We want the compressed-air controls sunk into the side of a control cabinet, so that nobody knocks them off. Design the box that holds them; it stays for good behind a 1.5 mm steel panel, whose window will follow your box.

From the box's centre, x toward the front, y up:
- Filter regulator: two M4 at (−18, 25) and (8, 25). Its gauge stands 85 mm off the mounting face; its bowl hangs to y = −85.
- Its shut-off lever pivots at (−50, 25), is 64 mm long, hangs down when shut and opens toward the rear.
- Precision regulator: two M4 at (62, −60) and (88, −60), ports below.
- One 8 mm hose and two 4 mm tubes go on into the cabinet.

Room: frame members at x = 125 and x = −130, a bay 332 high, electrics 130 mm behind the panel. Hands push on the lever; the units weigh under 1 kg. 60 a year.

The lever decides the width. Open, its tip reaches x = −50 − 64 = −114, so a wall at −122 clears it by 8 mm. That is too narrow for a finger, but none has to go there: the hand pushes on the lever's edges, to the rear and up to open it, down and to the front to shut it. Mirrored about the centre, that makes 244 mm inside and 247 outside, which passes between the frame members. Depth follows from the gauge: 85 mm on a 1.5 mm floor ends 8.5 mm below the rim of a 95 mm deep box.

Inside height is 284 mm, which leaves 57 mm under the filter bowl.

At 60 a year a drawn box would need a tool, so this is one laser-cut blank of 1.5 mm DC01 with four flanges folded up. The corners are relieved so that the folds do not tear. It is welded to its panel and then coated.

The floor has four 4.5 mm holes for the regulators' screws, and two 14 mm holes for hose and tubes: one level with the filter regulator at (64, 25), one below the precision regulator at (75, −120). Both take a rubber grommet.

CAD program (build123d, mm):

```python
"""Air recess."""

from types import SimpleNamespace as Sizes
from build123d import *

CLEAR = {3: 3.4, 4: 4.5, 5: 5.5, 6: 6.6, 8: 9}  # ISO 273, medium
RIGHT = (1, 0, 0)
BACK = (0, 1, 0)
UP = (0, 0, 1)
SHEET = 1.5
AIR_RECESS = Sizes(at=(-12, 0), w=244, h=284, deep=95)
REGULATOR_AT = (-5, 25)
REGULATOR_SCREWS = 26
AIR_HOLE = (64, REGULATOR_AT[1])
DOSE_AT = (75, -60)
DOSE_HOLE = (75, -120)
CABLE_HOLE = 14
ADD, CUT = Mode.ADD, Mode.SUBTRACT
STANDING = (Align.CENTER, Align.CENTER, Align.MIN)


def span(size):
    """A size about the middle, or its two ends."""
    return tuple(sorted(size)) if isinstance(size, tuple) else (-size / 2, size / 2)


def facing(point, way, x_way=None):
    """The place whose z points along way."""
    return Plane(point, x_dir=x_way or (BACK if way[0] else RIGHT), z_dir=way).location


def on_z(z, points):
    return [(x, y, z) for x, y in points]


def mirrored(half):
    """A whole outline from its right half."""
    return half + [(-c[0], *c[1:]) for c in reversed(half)]


def outline(corners, plane):
    """A sketch through corners (u, v) or (u, v, radius)."""
    with BuildSketch(plane) as sketch:
        Polygon(*[c[:2] for c in corners], align=None)
        for u, v, *r in corners:
            if r and r[0]:
                fillet(sketch.vertices().sort_by_distance((u, v, 0))[0], r[0])
    return sketch.sketch


def prism(corners, along, ends, mode=ADD):
    """Extrudes an outline along x (corners y, z), y (corners x, z) or z (corners x, y)."""
    start, end = span(ends)
    plane, way = {"x": (Plane.YZ.offset(start), RIGHT), "y": (Plane.XZ.offset(-start), BACK), "z": (Plane.XY.offset(start), UP)}[along]
    extrude(outline(corners, plane), amount=end - start, dir=way, mode=mode)


def bosses(points, way, d, length, mode=ADD):
    with Locations(*[facing(p, way) for p in points]):
        Cylinder(d / 2, length, align=STANDING, mode=mode)


def holes(points, way, d, depth):
    bosses(points, way, d, depth, CUT)


def tray(w, h, deep, t=SHEET):
    """A sheet with four flanges folded up, relieved at the corners."""
    for along, across, length in (("y", w, h), ("x", h, w)):
        prism(mirrored([(across / 2, 0, 2 * t), (across / 2, deep), (across / 2 - t, deep), (across / 2 - t, t, t)]), along, length - 4 * t - 1)


def recess_box(recess):
    tray(recess.w + 2 * SHEET, recess.h + 2 * SHEET, recess.deep)


REGULATOR_BOLTS = [(x + u, y) for x, y in (REGULATOR_AT, DOSE_AT) for u in span(REGULATOR_SCREWS)]

with BuildPart() as box:
    recess_box(AIR_RECESS)
    holes(on_z(0, REGULATOR_BOLTS), UP, CLEAR[4], SHEET)
    holes(on_z(0, [AIR_HOLE, DOSE_HOLE]), UP, CABLE_HOLE, SHEET)

result = box.part
```
